A welding robot stands on a steel pedestal. This part joins the pedestal's column to the shop floor.

- Column: 200 mm square tube, 8 mm wall, welded on at the centre.
- Eight upright gussets, 10 mm thick, two on each side of the column, 112 mm apart between centres. They are welded on and reach 205 mm from the centre.
- Floor: four M16 anchors on a 330 mm square about the same centre.
- Room on the floor: 500 x 500 mm.
- Load: about 2.2 kN·m of overturning in hard moves. If the arm hits its end stop, about 6 kN·m of twist for an instant.
- The robot reaches about 1.5 m, so tilt at the foot is magnified at the tool.
- The closed column needs a vent.
- Indoor shop, spatter and dust.
- 400 a year.

The plate has to be stiff rather than strong, and it must weld well, so I use S235, plasma-cut and drilled. The gussets reach 205 mm from the centre; a 440 mm square leaves 15 mm beyond them for the weld and stays inside the 500 mm allowed.

For thickness, take one pair of anchors holding the overturning moment: 2.2 kN·m / 0.33 m = 6.7 kN, acting 65 mm from the column's face. Across 440 mm of 20 mm plate that gives 433 N·m / 29.3 cm³ = 15 MPa, even without the gussets. The low stress keeps the tilt small.

The anchor holes are 18 mm, so an anchor may stand only 1 mm out of place in any direction; the holes in the floor are therefore marked off through the plate. The anchor holes' centres lie 55 mm from the edges. A 60 mm hole in the middle vents the column. The corners are rounded to 6 mm.

The model, in CadQuery:

```python
"""Foot plate."""

import cadquery as cq

CLEAR = {3: 3.4, 4: 4.5, 5: 5.5, 6: 6.6, 8: 9, 10: 11, 12: 13.5, 14: 15.5, 16: 18, 25: 25.5, 32: 32.5}
PLATE_T = 20
FOOT_W = 440
ANCHOR_GRID = 330
VENT_D = 60

result = (
    cq.Workplane("XY")
    .box(FOOT_W, FOOT_W, PLATE_T, centered=(True, True, False))
    .edges("|Z")
    .fillet(6)
    .faces(">Z")
    .workplane(origin=(0, 0, PLATE_T))
    .hole(VENT_D)
    .rarray(ANCHOR_GRID, ANCHOR_GRID, 2, 2)
    .hole(CLEAR[16])
)
```
